- One of two uprights of a fan lift. An arm rides up and down on them and reaches out to the front.
- Stands between a foot plate and a top plate, 892 mm apart. Each plate is held by two M8 screws, 20 mm in front of and behind the column's centre, which enter it by 19 mm.
- Carries a supported round rail, 880 mm long and 40 mm wide, on its front and on its back. The rail faces are 80 mm apart. Rail screws are M5 in pairs 30 mm apart, at six stations 150 mm apart, the lowest 71 mm above the foot.
- On one of the two, a pair of limit switches must be adjustable in height, on the side that faces the other column.
- Load on each column: 160 N m, bending it forward at any height, and 600 N downward.
- Forty a year.

Sawn 40 x 80 slotted profile in 6063 meets the rail spacing as it comes, with the 80 mm side in the direction of bending. For a solid bar of this outline, that is four times as stiff as the other way round.

The full outline has a section modulus of 42,700 mm³. Even if slots and cores took half of it, 160 N m would give only 7.5 MPa.

I choose the heavy section: its solid corners take the rail screws, 24 M5 threads 8 mm deep. The two cores are tapped M8 for 22 mm at each end, so the plates need no brackets. The side slots hold the switches at any height.

The model, in CadQuery:

```python
"""Column, lying along X: the origin is at the middle of its length, 446 from the foot, and Y runs from front to back."""

import cadquery as cq

PITCH = {5: 0.8}
TAP_DRILL = {5: 4.2}


class PROFILE:  # 40 series, slot 8
    side = 40
    corner = 3
    slot = 8.2
    lip = 4.3
    room = 20.5
    room_depth = 8
    floor = 12
    depth = 12.2
    core = 6.8
    wall = 2


class SBR:  # SBR16 supported rail
    base = 40
    rows = 30
    pitch = 150
    thread = 8


class COLUMN:
    length = 892
    rail = 880
    core_thread = 22


HALF = PROFILE.side / 2
SIDES = (-1, 1)


def mirrored(points):
    """An outline from its right half."""
    return [*points, *((-x, y) for x, y in reversed(points))]


def profile(length):
    """Slotted profile along X, two cells wide, with solid corners, which take a rail's screws."""
    p = PROFILE
    centres = [(-HALF, 0), (HALF, 0)]
    slot = mirrored([
        (p.floor / 2, HALF - p.depth),
        (p.room / 2, HALF - p.room_depth),
        (p.room / 2, HALF - p.lip),
        (p.slot / 2, HALF - p.lip),
        (p.slot / 2, HALF),
    ])
    slots = [(-HALF, 0), (-HALF, 180), (HALF, 0), (HALF, 180), (-HALF, 90), (HALF, -90)]
    waist = HALF - p.room / 2 - p.wall
    upper = [(p.depth, p.floor / 2), (waist, p.room / 2), (waist, HALF - p.wall)]
    hollow = mirrored([(x, -y) for x, y in reversed(upper)] + upper)
    section = (
        cq.Sketch()
        .rect(2 * p.side, p.side)
        .vertices()
        .fillet(p.corner)
        .reset()
        .push([cq.Location(cq.Vector(y, 0, 0), cq.Vector(0, 0, 1), turn) for y, turn in slots])
        .polygon([*slot, slot[0]], mode="s")
        .reset()
        .push(centres)
        .circle(p.core / 2, mode="s")
        .reset()
        .polygon([*hollow, hollow[0]], mode="s")
    )
    return cq.Workplane("YZ").placeSketch(section).extrude(length / 2, both=True)


def tapped(m, depth):
    """The space of a tapped hole with a pointed core, going down from the origin."""
    drill = TAP_DRILL[m]
    core = depth + 2.5 * PITCH[m]
    return (
        cq.Workplane("XZ")
        .polyline([
            (0, 0),
            (m / 2, 0),
            (m / 2, -depth),
            (drill / 2, -depth),
            (drill / 2, -core),
            (0, -core - 0.3 * drill),
        ])
        .close()
        .revolve(360, (0, 0, 0), (0, 1, 0))
        .val()
    )


column = profile(COLUMN.length)

# SBR16 rails
count = int(COLUMN.rail // SBR.pitch) + (COLUMN.rail % SBR.pitch > SBR.base)
screw = tapped(5, SBR.thread)
for s in SIDES:
    face = cq.Plane(origin=(0, s * PROFILE.side, 0), xDir=(1, 0, 0), normal=(0, s, 0))
    column = column.cut(
        cq.Workplane(face)
        .rarray(SBR.pitch, SBR.rows, count, 2)
        .eachpoint(lambda place: screw.moved(place), useLocalCoordinates=True)
    )

for s in SIDES:
    column = column.cut(
        cq.Workplane("YZ", origin=(s * COLUMN.length / 2, 0, 0))
        .pushPoints([(-HALF, 0), (HALF, 0)])
        .circle(8 / 2)
        .extrude(-s * COLUMN.core_thread)
    )

result = column
```
